This housing hangs under a swinging cradle in an aircraft and holds a camera gimbal's pan joint and electronics; 12 a year. Measure from the pan axis (x right, y aft) and the housing's top face. The cradle's M6 screws come at (161, -59), (161, 81), (161, 146), (-116, 146), (-116, 15) and (66, -60); its holes for two 4 mm locating pins, which are pressed into the housing, lie at (112, -61) and (-60, 148). Its recess spans x -128 to 178, where it is open, and y -71 to 189, the front left corner rounded 63. The joint's 112 mm flange seats 74.5 down, with six M4 threads on a 101 mm circle; its 90 mm nose points down, and a yoke turns 82 down. A converter sheds about 40 W; it and a control module each have four M3 screws 52 x 50 mm apart, the pan servo board four 72 x 44 mm apart. A 1.5 mm lid closes the top. A socket with a 34 mm back and four M10 jacks face right, in rain and spray. An M10 vent faces forward, below the cradle's front beam, whose underside is 36.5 down. Loads: 195 N hanging, 103 N m tipping, 45 N m about the axis.

The housing must be a stiff seat, a sealed box and a heat sink at once, so it is milled in one piece from 6061-T6. A dozen a year would not pay for a casting pattern, and one set-up keeps the joint's seat true to the pins.

Walls are 2.5 mm. The right wall is 5 mm, for the jacks' threads and the socket's screws. Screw bosses 14 mm across stand at the rim; they are 206 mm apart fore and aft, so the tipping moment asks about 103 / 0.206 = 500 N of a row.

Round the joint a boss 133 mm across drops 6 mm below the floor, which makes a 6 mm seat for the flange and still clears the yoke by 1.5 mm. Countersunk screws enter from below.

The converter stands on a solid pillar 34 mm across. Below it the floor is 5.5 mm thick, with outside grooves 3.2 mm wide and 3 mm deep every 6 mm, so 2.5 mm stays closed against rain, and 2 mm where three of the module posts' screw holes end above a groove.

The part in CadQuery (millimetres):

```python
"""Gimbal base. The origin is on the retract axis, about which the cradle swings: the pan axis is at y = -115, the housing's top face at z = -39.5."""

import math
import cadquery as cq

PAN_Y, POD_Z = -115, -351         # pan axis ahead of, and pod centre below, the retract axis
TIGHT = 0.02
DOWEL_D = 4
DOWEL_HOLE = DOWEL_D - TIGHT
GASKET_SET = 0.8
CRADLE_DECK = -38
BASE_X0, BASE_X1, BASE_Y0, BASE_Y1, BASE_Z0, BASE_WALL, BASE_LID = -125, 170, -183, 40, -114, 2.5, 1.5
BASE_Z1 = CRADLE_DECK - BASE_LID
BASE = [(BASE_X0, BASE_Y0, 60), (BASE_X1, BASE_Y0, 4), (BASE_X1, BASE_Y1, 4), (BASE_X0, BASE_Y1, 10)]
BASE_BOLTS = [(161, -174), (161, -34), (161, 31), (-116, 31), (-116, -100), (66, -175)]   # six M6, a dowel and a diamond pin
BASE_DOWELS = [(112, -176), (-60, 33)]
FIN_X, FIN_CLEAR, FIN_ANGLE, FIN_PITCH, FIN_GROOVE, FIN_DEPTH = 60, 104, 23, 6, 3.2, 3
FIN_SEAM, BASE_RIB = (99, -38, 50, 0.5), (62, 8, 2, -92)   # radius, angles, depth; place, wide, proud, lower end
BASE_SOCKET, BASE_JACKS, BASE_VENT = (-6, -86), [(-85, -66), (-60, -66), (-117, -94), (-147, -84)], (-52, -92)
BASE_BOARD, BASE_MODULES, BASE_POST = (-56, -8), [(112, -118), (50, -8)], -102
SERVO_HOLES = (72, 44)            # axis servo board
MODULE_HOLES = (52, 50)
BOARD_T = 1.6
NOSE_D = 90
NOSE_Z = 10
SEAT_Z = 16
FLANGE_D, FLANGE_CIRCLE, PAN_BOSS = 112, 101, 133
ARM_Z1 = 221
PITCH = {3: 0.5, 6: 1}
LARGE_SOCKET = dict(holes=35, back=34)
SOCKET_PLAY = 1.5                 # of the cut-out round a socket's back


def level(z):
    return cq.Workplane("XY", origin=(0, 0, z))


def corners(size, at=(0, 0)):
    return [(at[0] + i * size[0] / 2, at[1] + j * size[1] / 2) for i in (-1, 1) for j in (-1, 1)]


def mirrored(points):
    return [(-p[0], *p[1:]) for p in points[::-1]]


def prism(points, z0, z1):
    """An upright prism. A third number at a corner is its radius."""
    body = level(z0).polyline([p[:2] for p in points]).close().extrude(z1 - z0)
    for x, y, *r in points:
        if r:
            body = body.edges(cq.selectors.NearestToPointSelector((x, y, (z0 + z1) / 2))).fillet(r[0])
    return body


def reachable(sketch, r):
    """What a cutter of that radius reaches of a pocket's outline."""
    face = max(sketch.faces().vals(), key=lambda f: f.Area())
    return face.outerWire().offset2D(-r)[0].offset2D(r)[0]


def tapped(body, plane, spots, d, length, grip):
    """Threaded holes, and their core holes two turns deeper; grip is what the screw passes through first."""
    deep = math.ceil(length - grip + 1.5 * PITCH[d])
    return (
        body.copyWorkplane(plane)
        .pushPoints(spots).hole(d, deep)
        .pushPoints(spots).hole(round(d - PITCH[d], 2), deep + 2 * PITCH[d])
    )


def fin_grooves():
    """Centre lines of the grooves between the fins: they stop 104 from the pan axis, at x = 60 and short of the rim."""
    s, c = math.sin(math.radians(FIN_ANGLE)), math.cos(math.radians(FIN_ANGLE))
    within = lambda x, y: FIN_X < x < BASE_X1 - 6 and BASE_Y0 + 6 < y < BASE_Y1 - 6 and math.hypot(x, y - PAN_Y) > FIN_CLEAR
    lines = []
    for k in range(30):
        run = []
        for t in range(-240, 20):
            p = (c * k * FIN_PITCH - s * t, s * k * FIN_PITCH + c * t)
            if within(*p):
                run.append(p)
            else:
                if len(run) > 6:
                    lines.append((run[0], run[-1]))
                run = []
    return lines


# housing, rib and pan boss
part = prism(BASE, BASE_Z0, BASE_Z1)

rib_x, wide, proud, foot = BASE_RIB
flank = [(wide / 2, BASE_Y0 - proud, 3), (wide / 2 + 2 * proud, BASE_Y0, 6.5), (2 * wide, BASE_Y0), (2 * wide, BASE_Y0 + 1)]
part = part.union(prism([(rib_x + u, *rest) for u, *rest in flank + mirrored(flank)], foot, BASE_Z1))

cartridge_z = POD_Z + ARM_Z1
boss_z = cartridge_z + NOSE_Z
part = part.union(level(boss_z).pushPoints([(0, PAN_Y)]).circle(PAN_BOSS / 2).extrude(BASE_Z0 - boss_z))

# room inside
x0, x1, y0, y1 = BASE_X0 + BASE_WALL, BASE_X1 - 5, BASE_Y0 + BASE_WALL, BASE_Y1 - BASE_WALL
room = reachable(
    cq.Sketch()
    .polygon([(x0, y0), (x1, y0), (x1, y1), (x0, y1), (x0, y0)])
    .vertices("<X and <Y").fillet(BASE[0][2] - BASE_WALL).reset()
    .push(BASE_BOLTS).circle(14 / 2, mode="s").reset()
    .push(BASE_DOWELS).circle(11 / 2, mode="s").reset()
    .clean(),
    6.5,
)
floor_z = BASE_Z0 + BASE_WALL
part = part.cut(level(floor_z + FIN_DEPTH).placeSketch(cq.Sketch().face(room)).extrude(BASE_Z1 - floor_z - FIN_DEPTH))

# the floor is thick only over the fins and round the pan boss
thin = reachable(
    cq.Sketch()
    .face(room)
    .push([((FIN_X - 5 + BASE_X1) / 2, (BASE_Y0 + BASE_Y1) / 2)])
    .rect(BASE_X1 - FIN_X + 5, BASE_Y1 - BASE_Y0, mode="s").reset()
    .push([(0, PAN_Y)]).circle(PAN_BOSS / 2, mode="s").reset()
    .clean(),
    6.6,
)
part = part.cut(level(floor_z).placeSketch(cq.Sketch().face(thin)).extrude(FIN_DEPTH))

# the power module's heat goes into the fins
part = part.union(level(floor_z).pushPoints([BASE_MODULES[0]]).circle(34 / 2).extrude(BASE_POST - floor_z))

servo_posts = corners(SERVO_HOLES, BASE_BOARD)
module_posts = [p for at in BASE_MODULES for p in corners(MODULE_HOLES, at)]
part = part.union(level(floor_z).pushPoints(servo_posts + module_posts).circle(7 / 2).extrude(BASE_POST - floor_z))

# grooves between the fins
grooves = level(BASE_Z0)
for a, b in fin_grooves():
    grooves = (
        grooves.moveTo((a[0] + b[0]) / 2, (a[1] + b[1]) / 2)
        .slot2D(math.dist(a, b) + FIN_GROOVE, FIN_GROOVE, 90 + FIN_ANGLE)
    )
part = part.cut(grooves.extrude(FIN_DEPTH))

r, start, end, deep = FIN_SEAM
inner, outer = r - FIN_GROOVE / 2, r + FIN_GROOVE / 2


def polar(radius, angle):
    return (radius * math.cos(math.radians(angle)), radius * math.sin(math.radians(angle)))


seam = (
    cq.Workplane("XY", origin=(0, PAN_Y, BASE_Z0))
    .moveTo(*polar(outer, start))
    .threePointArc(polar(outer, (start + end) / 2), polar(outer, end))
    .tangentArcPoint(polar(inner, end), relative=False)
    .threePointArc(polar(inner, (start + end) / 2), polar(inner, start))
    .tangentArcPoint(polar(outer, start), relative=False)
    .close()
    .extrude(deep)
)
part = part.cut(seam)

# seat of the pan cartridge
part = part.copyWorkplane(level(cartridge_z + 30)).pushPoints([(0, PAN_Y)]).hole(FLANGE_D + 2, 30 - SEAT_Z)
part = part.copyWorkplane(level(cartridge_z + SEAT_Z)).pushPoints([(0, PAN_Y)]).cskHole(NOSE_D, NOSE_D + 2 * 0.5, 90, SEAT_Z)

# sockets, jacks, vent and dowels
side = cq.Workplane("YZ", origin=(BASE_X1, 0, 0))
part = part.copyWorkplane(side).pushPoints([BASE_SOCKET]).hole(LARGE_SOCKET["back"] + SOCKET_PLAY, 7)
part = part.copyWorkplane(side).pushPoints(BASE_JACKS).hole(10, 7)
part = part.copyWorkplane(cq.Workplane("XZ", origin=(0, BASE_Y0, 0))).pushPoints([BASE_VENT]).hole(10, 4)
part = part.copyWorkplane(level(BASE_Z1)).pushPoints(BASE_DOWELS).hole(DOWEL_HOLE, 10)

# countersunk M4 screws of the pan cartridge, from below
below = cq.Workplane(cq.Plane(origin=(0, PAN_Y, boss_z), xDir=(1, 0, 0), normal=(0, 0, -1)))
part = part.copyWorkplane(below).polarArray(FLANGE_CIRCLE / 2, 0, 360, 6).cskHole(4.5, 8.96, 90, SEAT_Z - NOSE_Z + 0.5)

# threads
part = tapped(part, level(BASE_Z1), BASE_BOLTS, 6, 25, 15)
part = tapped(part, side, corners((LARGE_SOCKET["holes"],) * 2, BASE_SOCKET), 3, 8, 2.5 + GASKET_SET)
part = tapped(part, level(BASE_POST), servo_posts, 3, 6, BOARD_T)
part = tapped(part, level(BASE_POST), module_posts, 3, 8, 3)

result = part
```
